Between a robot's elbow and its wrist, this piece carries both and houses the wrist's drives. Datum: elbow axis (x), y toward the wrist, z up.

- Elbow reducer, seat x = 108: pilot 280, 30 M10 on 306. Elbow motor, seat x = -77: pilot 180, four M12 on 215.
- Wrist, seat y = 769, axis z = -41: spigot 198, 34 long, 16 M10 on 220.
- Two motors behind, seat y = -201, z = 43 and -125: pilot 110, four M8 on 145. Their 32 mm shafts run straight to the wrist.
- A third motor, 126 square, reaches back from the wrist to y = 491. Its two 28 mm plugs come out at y = 537 and 597, 30° left of upright.
- Two 50 mm stop buffers at x = 125, 219 mm from the elbow axis. They meet a lug on the link arm, and an M8 zeroing cartridge feels for a notch in the same lug.
- Elbow reducer's oil: a 30 x 47 x 7 shaft seal in the floor of its seat, and two M16 x 1.5 plugs at x = 88.
- An 8 mm dowel, on the wrist's screw circle, clocks the wrist.
- On M8 and M10 threads: an interface plate on the left, at x = -112; a cable bracket, cable clamps, an earth wire and extra loads on top.
- Payload 2,943 N at y = 1,680.
- Its weight loads elbow and shoulder.
- 800 a year.

Every kilogram here costs torque at two joints, so the piece is A356 aluminium, at well under half the weight of iron. It is hollow and the openings lie on four sides, which suits a cored sand casting.

Toward the wrist it is a tube about 240 mm across with 11 mm walls. At y = 600 the payload bends it with 2,943 N × 1.08 m = 3,200 N m, about 7 MPa, and more at the edges of the plug holes. The size comes from inside: the two shafts run 84 mm off the wrist axis and keep some 8 mm to the wall.

Behind the elbow the section grows taller to hold the two motors one above the other. One rib carries both buffers.

Two cored 44 mm holes pass the third motor's plugs with room for grommets. Seats are milled from four sides, and the elbow reducer's seat has a rebate for an O-ring.

CAD program (CadQuery, mm):

```python
"""Forearm."""

import math
import cadquery as cq

FOREARM_DROP = 41
RANGE = {"A3": (-120, 155)}
STOCK = 4  # on the machined faces of castings
LEAD_IN = 0.5
REBATE_WIDTH = 3
REBATE_DEPTH = 1.6
REAM_ROOM = 2  # drilled under a blind reamed hole
PITCH = {3: 0.5, 4: 0.7, 5: 0.8, 6: 1, 8: 1.25, 10: 1.5, 12: 1.75, 16: 2, 20: 2.5, 24: 3}


class Holes:
    def __init__(self, at, spots, d, depth, kind="drill", through=False, pitch=None):  # kind: drill, tap, ream
        self.at, self.spots, self.d, self.depth = at, spots, d, depth
        self.kind, self.through, self.pitch = kind, through, pitch


class Seat:
    def __init__(self, at, d, top, floor, kind="pocket"):  # a round milled place: face, pocket, fit (with a lead-in) or sealed (a fit under an O-ring's rebate)
        self.at, self.d, self.top, self.floor, self.kind = at, d, top, floor, kind


def right(x, y=0, z=0):
    return cq.Plane((x, y, z), (0, 1, 0), (1, 0, 0))


def left(x, y=0, z=0):
    return cq.Plane((x, y, z), (0, 1, 0), (-1, 0, 0))


def front(y, x=0, z=0):
    return cq.Plane((x, y, z), (1, 0, 0), (0, 1, 0))


def rear(y, x=0, z=0):
    return cq.Plane((x, y, z), (1, 0, 0), (0, -1, 0))


def up(z, x=0, y=0):
    return cq.Plane((x, y, z), (1, 0, 0), (0, 0, 1))


def shifted(at, u=0, v=0, w=0):
    """The plane at, moved along its own directions."""
    return cq.Plane(at.toWorldCoords((u, v, w)), at.xDir, at.zDir)


def polar(radius, angle, centre=(0, 0)):
    return centre[0] + radius * math.cos(math.radians(angle)), centre[1] + radius * math.sin(math.radians(angle))


def facing(x, spot, angle):
    """The plane at x and spot (y, z) that looks along angle, counted about x from +y."""
    return cq.Plane((x, *spot), (1, 0, 0), (0, *polar(1, angle)))


def circle_of(count, diameter, start=None):
    """Evenly spaced spots; the first lies half a step from the x axis, or at start."""
    return tuple(polar(diameter / 2, (180 / count if start is None else start) + 360 * k / count) for k in range(count))


def corners(u, v, centre=(0, 0)):
    return tuple((centre[0] + a * u, centre[1] + b * v) for a, b in ((-1, -1), (1, -1), (1, 1), (-1, 1)))


def oblong(u0, u1, v0, v1, r=0):
    return (u0, v0, r), (u1, v0, r), (u1, v1, r), (u0, v1, r)


def outline(at, points):
    """The closed wire on at through corners (u, v) or (u, v, radius)."""
    spots, rim = [cq.Vector(p[0], p[1]) for p in points], []
    for k, (point, here) in enumerate(zip(points, spots)):
        radius = point[2] if len(point) > 2 else 0
        if not radius:
            rim.append((here,))
            continue
        a, b = (spots[k - 1] - here).normalized(), (spots[(k + 1) % len(spots)] - here).normalized()
        half = a.getAngle(b) / 2
        back = radius / math.tan(half)
        rim.append((here + a * back, here + (a + b).normalized() * (radius / math.sin(half) - radius), here + b * back))
    path = cq.Workplane(at).moveTo(rim[0][0].x, rim[0][0].y)
    for corner, following in zip(rim, rim[1:] + rim[:1]):
        if len(corner) == 3:
            path = path.threePointArc((corner[1].x, corner[1].y), (corner[2].x, corner[2].y))
        if (following[0] - corner[-1]).Length > 1e-6:
            path = path.lineTo(following[0].x, following[0].y)
    return path.close()


def pad(at, points, z0, z1):
    return outline(shifted(at, w=z0), points).extrude(z1 - z0)


def turn(profile, at):
    """Revolves corners (diameter, z) or (diameter, z, radius) about the z axis of at."""
    half = cq.Plane(at.origin, at.xDir, -at.yDir)
    return outline(half, [(p[0] / 2, *p[1:]) for p in profile]).revolve(360, (0, 0, 0), (0, 1, 0))


def boss(at, d, z0, z1, edge=0):
    return turn([(0, z0), (d, z0), (d, z1, edge), (0, z1)], at)


def pins(at, spots, d, z0, z1):
    return cq.Workplane(shifted(at, w=z0)).pushPoints(spots).circle(d / 2).extrude(z1 - z0)


def drill(part, *groups):
    """Under a blind thread the tap drill goes three pitches further."""
    tools = []
    for holes in groups:
        d, depth = holes.d, holes.depth
        if holes.through:
            end = [(0, -depth)]
        elif holes.kind == "drill":
            end = [(0, -depth - 0.3 * d)]
        else:
            pitch = holes.pitch or PITCH[d]
            core, room = (d - pitch, 3 * pitch) if holes.kind == "tap" else (d - 0.3, REAM_ROOM)
            end = [(0, -depth - room), (core, -depth - room), (core, -depth)]
        tools += [turn([*end, (d, -depth), (d, 0), (0, 0)], shifted(holes.at, u, v)).val() for u, v in holes.spots]
    return part.newObject([part.val().cut(*tools).clean()])


DOWEL_HALF = 10


def dowel_holes(at, spots):
    """For half of a wrist dowel."""
    return Holes(at, spots, 8, DOWEL_HALF, "ream")


def gauge_holes(at, wall):
    """The thread of a zeroing cartridge, and the way of its pin through a thick wall."""
    return [Holes(at, [(0, 0)], 8 - PITCH[8], wall, through=True), Holes(at, [(0, 0)], 8, 10, "tap", True)]


def mill(part, *seats):
    for seat in seats:
        d, top, floor, kind = seat.d, seat.top, seat.floor, seat.kind
        rim = top - REBATE_DEPTH * (kind == "sealed")
        mouth = [(d, rim - LEAD_IN), (d + 2 * LEAD_IN, rim)] if kind in ("fit", "sealed") else [(d, top)]
        rebate = [(d + 2 * REBATE_WIDTH, z) for z in (rim, top) if kind == "sealed"]
        part = part.cut(turn([(0, floor), (d, floor), *mouth, *rebate, (0, top)], seat.at))
    return part


def is_cored(seat):
    return seat.d >= 70 and seat.top - seat.floor > 2 * STOCK


def core_out(part, *seats):
    """The larger seats are cast in, with stock on floor and wall."""
    for seat in filter(is_cored, seats):
        part = part.cut(boss(seat.at, seat.d - 2 * STOCK, seat.floor + STOCK, seat.top + STOCK + 1))
    return part


def section(at, points, wall):
    """A closed wire round corners (u, v, setback), each blended over its setback; inside a wall, by two facets."""
    spots, blends, edges = [cq.Vector(u, v) for u, v, _ in points], [], []
    for k, here in enumerate(spots):
        a, b = (here + (there - here) * min(points[k][2] / (there - here).Length, 0.48) for there in (spots[k - 1], spots[(k + 1) % len(spots)]))
        blends.append((a, here, b))
    for blend, following in zip(blends, blends[1:] + blends[:1]):
        curve = cq.Edge.makeBezier(list(blend))
        if wall:
            middle = curve.positionAt(0.5)
            edges += [cq.Edge.makeLine(blend[0], middle), cq.Edge.makeLine(middle, blend[2])]
        else:
            edges.append(curve)
        edges.append(cq.Edge.makeLine(blend[2], following[0]))
    return cq.Wire.assembleEdges(edges).moved(cq.Location(at))


def even(rows, count):
    """Rows at even steps, on curves that pass through the given ones and never overshoot them."""
    steps = [math.hypot(b[0] - a[0], max(abs(v - u) for u, v in zip(a[1:3], b[1:3]))) for a, b in zip(rows, rows[1:])]
    rates = [[(v - u) / h for u, v in zip(a, b)] for a, b, h in zip(rows, rows[1:], steps)]
    slopes = [rates[0], *([2 * p * q / (p + q) if p * q > 0 else 0 for p, q in zip(a, b)] for a, b in zip(rates, rates[1:])), rates[-1]]
    for i in range(count):
        s, k = i * sum(steps) / (count - 1), 0
        while k < len(steps) - 1 and s > steps[k]:
            s, k = s - steps[k], k + 1
        t, h = s / steps[k], steps[k]
        yield [(1 + 2 * t) * (1 - t) ** 2 * a + t * (1 - t) ** 2 * h * p + t * t * (3 - 2 * t) * b + t * t * (t - 1) * h * q
               for a, b, p, q in zip(rows[k], rows[k + 1], slopes[k], slopes[k + 1])]


def body(rows, shape, wall=0, count=20):
    """A smooth solid through the sections that shape gives for the rows; with wall, the room inside it."""
    return cq.Workplane(obj=cq.Solid.makeLoft([shape(*row, wall) for row in even(rows, count)]))


BUFFER_HEIGHT = 30
MAIN_MOTOR = {"spigot": 180, "circle": 215, "screw": 12}
WRIST_MOTOR = {"spigot": 110, "circle": 145, "screw": 8}
A6_SOCKET_ANGLE, A6_SOCKET_R, A6_SOCKET_Z = 120, 92, (-198, -138)
BOOT_D = 44
PLUG_WALL = 36


def motor_screws(motor, at):
    return Holes(at, circle_of(4, motor["circle"]), motor["screw"], motor["screw"] + 9, "tap")


A3_GEAR = {"d": 330, "body": 280, "circle": 306, "screws": 30, "screw": 10}
A4_GEAR = {"circle": 220, "screws": 16, "screw": 10}


def case_screws(gear, at):
    return Holes(at, circle_of(gear["screws"], gear["circle"]), gear["screw"], gear["screw"] + 12, "tap")


CASE_X = 108  # where the cases of the shoulder and elbow reducers sit
A3_MOTOR_X = -77
A3_STOP_R, A3_STOP_X, A3_LUG = 219, 125, (248, 275)
A3_GAUGE_R, A3_GAUGE_ANGLE = 221, 290  # on the forearm, beside the lug's way
FOREARM_WALL = 11
FOREARM_BACK, GEARBOX_BACK, FOREARM_NOSE, NOSE_BORE = -201, 735, 769, 198
SHAFT_OFFSET = 84  # of the two rear motors, above and below the wrist's axis
DECK_Z, SHELF_X = 100, -112
SHELF_BOSS, SHELF_FLOOR = 55, 24  # under the interface plate; the taller boss is cored from inside
FOREARM_ROWS = [(FOREARM_BACK - STOCK, -73, 75, -210, 154, 72, 10), (-60, -70, 72, -202, 165, 64, 10), (60, -69, 72, -194, 161, 60, 10),
                (230, -74, 87, -180, 120, 57, 10), (340, -88, 112, -171, 98, 56, 12), (470, -106, 120, -163, 83, 54, 20),
                (600, -117, 120, -160, 78, 51, 40), (700, -120, 120, -161, 79, 50, 50), (FOREARM_NOSE + STOCK, -120, 120, -161, 79, 50, 50)]
A3_FACE, A3_MOTOR_FACE, NOSE_FACE = right(CASE_X), left(A3_MOTOR_X), front(FOREARM_NOSE, 0, -FOREARM_DROP)
REAR_FACES = [rear(FOREARM_BACK, 0, side * SHAFT_OFFSET - FOREARM_DROP) for side in (1, -1)]
FOREARM_BACK_FACE = oblong(-80, 80, -215, 185)
FOREARM_RESTS, FOREARM_REST = [left(A3_MOTOR_X, 0, z) for z in (106, -106)], A3_MOTOR_X - FOREARM_ROWS[-1][1]  # cast on, and milled off
FOREARM_SEATS = [
    Seat(A3_FACE, 340, STOCK, 0, "face"), Seat(A3_FACE, A3_GEAR["body"], 0, -50, "sealed"), Seat(A3_FACE, 47, -50, -67, "fit"), Seat(A3_FACE, 36, -67, -72),
    *(Seat(at, 30, FOREARM_REST, STOCK, "face") for at in FOREARM_RESTS), Seat(A3_MOTOR_FACE, 260, STOCK, 0, "face"), Seat(A3_MOTOR_FACE, MAIN_MOTOR["spigot"], 0, -38, "fit"),
    Seat(NOSE_FACE, 250, STOCK, 0, "face"), Seat(NOSE_FACE, NOSE_BORE, 0, -42, "fit"),
    *(Seat(at, WRIST_MOTOR["spigot"], 0, -30, "fit") for at in REAR_FACES)]
A3_CASE_TAPS, NOSE_TAPS = case_screws(A3_GEAR, A3_FACE), case_screws(A4_GEAR, NOSE_FACE)
A3_STOPS = [(A3_LUG[1] + RANGE["A3"][1] - 90 + 0.5, -90), (A3_LUG[0] + RANGE["A3"][0] - 90 - 0.5, 90)]
A3_BUFFERS = [Holes(shifted(facing(A3_STOP_X, polar(A3_STOP_R, a), a + way), w=-BUFFER_HEIGHT), [(0, 0)], 10, 18, "tap") for a, way in A3_STOPS]
FOREARM_OIL = [Holes(facing(88, polar(167, a), a), [(0, 0)], 16, 28, "tap", True, 1.5) for a in (252, 96)]
FOREARM_GAUGE = gauge_holes(left(52, *polar(A3_GAUGE_R, A3_GAUGE_ANGLE)), 30)
WRIST_DOWELS = circle_of(2, A4_GEAR["circle"], 0)
NOSE_DOWEL = dowel_holes(NOSE_FACE, WRIST_DOWELS[:1])
DECK_RELIEF = Holes(up(DECK_Z), [(0, 450)], 11, 5)  # under a clamp's stud
DECK_TAPS = Holes(up(DECK_Z), corners(25, 35, DECK_RELIEF.spots[0]), 8, 17, "tap")
LOAD_TAPS = [Holes(up(176), [(-40, -172), (40, -172)], 10, 18, "tap"), Holes(up(164), [(-35, 210), (35, 210)], 10, 18, "tap")]
SHELF_TAPS = Holes(left(SHELF_X), [(175, 28), (400, 28)], 8, 16, "tap")
CREST_TAP = Holes(up(170), [(-35, 40)], 10, 20, "tap", True)
FOREARM_BOND = Holes(up(170), [(10, -20)], 8, 18, "tap", True)  # for the earth wire
LEAD_TAP = Holes(up(122), [(-28, 283)], 10, 14, "tap")
PLUG_X, PLUG_Z = polar(A6_SOCKET_R + PLUG_WALL, A6_SOCKET_ANGLE, (0, -FOREARM_DROP))
PLUG_WAY = polar(1, A6_SOCKET_ANGLE)
PLUG_HOLES = [Holes(cq.Plane((PLUG_X, GEARBOX_BACK + z, PLUG_Z), (0, -1, 0), (PLUG_WAY[0], 0, PLUG_WAY[1])), [(0, 0)], BOOT_D, 28, through=True)
              for z in A6_SOCKET_Z]
FOREARM_CLAMPING = Holes(right(58), [(-187, 166), (222, 150), (450, 92.5)], 8.5, 114, through=True)
FOREARM_HOLES = [A3_CASE_TAPS, NOSE_TAPS, motor_screws(MAIN_MOTOR, A3_MOTOR_FACE), *(motor_screws(WRIST_MOTOR, at) for at in REAR_FACES),
                 *A3_BUFFERS, *FOREARM_OIL, *FOREARM_GAUGE, DECK_TAPS, DECK_RELIEF, *LOAD_TAPS, SHELF_TAPS, CREST_TAP, FOREARM_BOND, LEAD_TAP]


def forearm_section(y, x0, x1, z0, z1, flat, blend, wall):
    x0, x1, z0, z1 = x0 + wall, x1 - wall, z0 + wall, z1 - wall
    flat, waist = flat - wall * (1.1 - blend / 75), 50 - 0.4 * wall
    low, high = -FOREARM_DROP - waist, -FOREARM_DROP + waist
    return section(rear(y), [(-flat, z0, blend), (flat, z0, blend), (x1, low, 60), (x1, high, 60), (flat, z1, blend), (-flat, z1, blend), (x0, high, 60), (x0, low, 60)], wall)


def forearm_casting():
    room_rows = [(FOREARM_BACK + 24, *FOREARM_ROWS[0][1:]), *FOREARM_ROWS[1:-1], (FOREARM_NOSE - 36, *FOREARM_ROWS[-1][1:])]
    low, high = ([seat.at.toWorldCoords((0, v)).toTuple()[1:] for v in (-28, 28)] for seat in A3_BUFFERS)
    shelves = [left(SHELF_X, u, -v) for u, v in SHELF_TAPS.spots]
    casting = (
        body(FOREARM_ROWS, forearm_section)
        .union(pad(up(176), oblong(-55, 55, FOREARM_BACK + 4, -148, 8), -40, 0))  # pads for extra loads
        .union(pad(up(164), oblong(-52, 52, 188, 232, 8), -60, 0))
        .union(pad(up(DECK_Z), oblong(-40, 40, 400, 500, 10), -40, 0))
        .union(pins(LEAD_TAP.at, LEAD_TAP.spots, 34, -22, 0))
    )
    for hole in PLUG_HOLES:
        casting = casting.union(boss(hole.at, BOOT_D + 12, -15, 0, edge=2))
    for at in shelves:
        casting = casting.union(turn([(0, -SHELF_BOSS), (70, -SHELF_BOSS), (36, 0, 3), (0, 0)], at))
    casting = (
        casting
        .union(pins(CREST_TAP.at, CREST_TAP.spots, 36, -22, 0))
        .union(pins(FOREARM_BOND.at, FOREARM_BOND.spots, 24, -12, 0))
        .cut(body(room_rows, forearm_section, FOREARM_WALL, 14))
        .cut(turn([(0, -SHELF_BOSS), (48, -SHELF_BOSS), (29, -SHELF_FLOOR, 6), (0, -SHELF_FLOOR)], shelves[0]))
        .union(turn([(0, 37), (300, 37), (A3_GEAR["d"], 52), (A3_GEAR["d"], CASE_X + STOCK), (0, CASE_X + STOCK)], right(0)))
        .union(boss(A3_MOTOR_FACE, 250, -32, STOCK))
    )
    for at in FOREARM_RESTS:
        casting = casting.union(boss(at, 20, 0, FOREARM_REST))
    casting = (
        casting
        .union(pad(right(0), [(*spot, 4) for spot in low + high], 50, A3_STOP_X + 27))  # the rib between the buffers
        .union(pad(right(0), [(20, -175), (58, -220, 20), (100, -220, 8), (100, -165)], 52, 82))  # the zeroing boss
    )
    for port in FOREARM_OIL:
        casting = casting.union(boss(port.at, 30, -12, 0, edge=1))
    casting = core_out(casting, *FOREARM_SEATS)
    return drill(casting, *PLUG_HOLES)  # cored


forearm = forearm_casting().cut(pad(rear(FOREARM_BACK), FOREARM_BACK_FACE, 0, STOCK + 1))
forearm = mill(forearm, *FOREARM_SEATS)
forearm = drill(forearm, *FOREARM_HOLES, NOSE_DOWEL, FOREARM_CLAMPING)

result = forearm
```
